An arm controller stands on the deck of an orchard robot. Its base has a floor and two end walls; everything else has to be closed by this part, which also serves the crew as a shelf.

Datum: centre of the case's underside; y rearward, z up.
- The base is 346 mm long. Its end walls are 197.5 mm high, and their side tabs have outer faces 281 mm apart, with pilot holes for 3.5 mm tapping screws at y ±163 mm, z 22 and 177 mm.
- A 600 W power supply and a 100 W brake resistor inside are cooled by air alone.
- A pendant, a power strip and small boxes lie on top, up to 5 kg.
- There is 230 V inside, so the part must be earthed by a strap from the base.
- Used in dry weather. It must come off while the base stays screwed down. Ten a year.

Three faces are missing, so one sheet folded twice into a U supplies them. It drops over the base from above and lifts off the same way once eight screws are out.

The sheet is 1.5 mm steel, 284 mm wide outside, which leaves the 281 mm that the tabs need. At a height of 199 mm the roof's underside comes to 197.5 mm, right on the end walls, so these carry the things that lie on it. The holes are 4 mm for the 3.5 mm screws, which gives a little play against folding errors.

For cooling, each side has 14 upright slots of 70 x 5 mm, about 9,600 mm² of opening in all. They are in the sides and not in the roof, where the crew's things would cover them and dirt would fall in.

A 4 mm hole in one side, beyond the slots, takes a pressed stud for the earth strap. It is fitted in bare metal and masked before powder coating.

The model, in CadQuery:

```python
"""Controller cover."""

import cadquery as cq

SHEET = 1.52
CASE_H = 199
CASE_SCREW_Z = 22
CONTROLLER = (284, 346)
COVER_STUD_Y = 130
COVER_STUD_Z = 110

half = CONTROLLER[0] / 2

# Sheet bent with an inside radius of one thickness
inside = (
    cq.Workplane("XY")
    .box(CONTROLLER[0] - 2 * SHEET, CONTROLLER[1], CASE_H - SHEET, centered=(True, True, False))
    .edges("|Y and >Z")
    .fillet(SHEET)
)
cover = (
    cq.Workplane("XY")
    .box(*CONTROLLER, CASE_H, centered=(True, True, False))
    .edges("|Y and >Z")
    .fillet(2 * SHEET)
    .cut(inside)
)

case_screws = (
    cq.Workplane("YZ", origin=(0, 0, CASE_H / 2))
    .rarray(CONTROLLER[1] - 20, CASE_H - 2 * CASE_SCREW_Z, 2, 2)
    .circle(4 / 2)
    .extrude(half, both=True)
)
vents = (
    cq.Workplane("YZ", origin=(0, 0, CASE_H / 2))
    .rarray(14, 1, 14, 1)
    .slot2D(70, 5, 90)
    .extrude(half, both=True)
)

# The hole for the stud of the cover's earth strap
cover_stud = (
    cq.Workplane("YZ", origin=(half, COVER_STUD_Y, COVER_STUD_Z))
    .circle(4 / 2)
    .extrude(-2 * SHEET)
)

result = cover.cut(case_screws).cut(vents).cut(cover_stud)
```
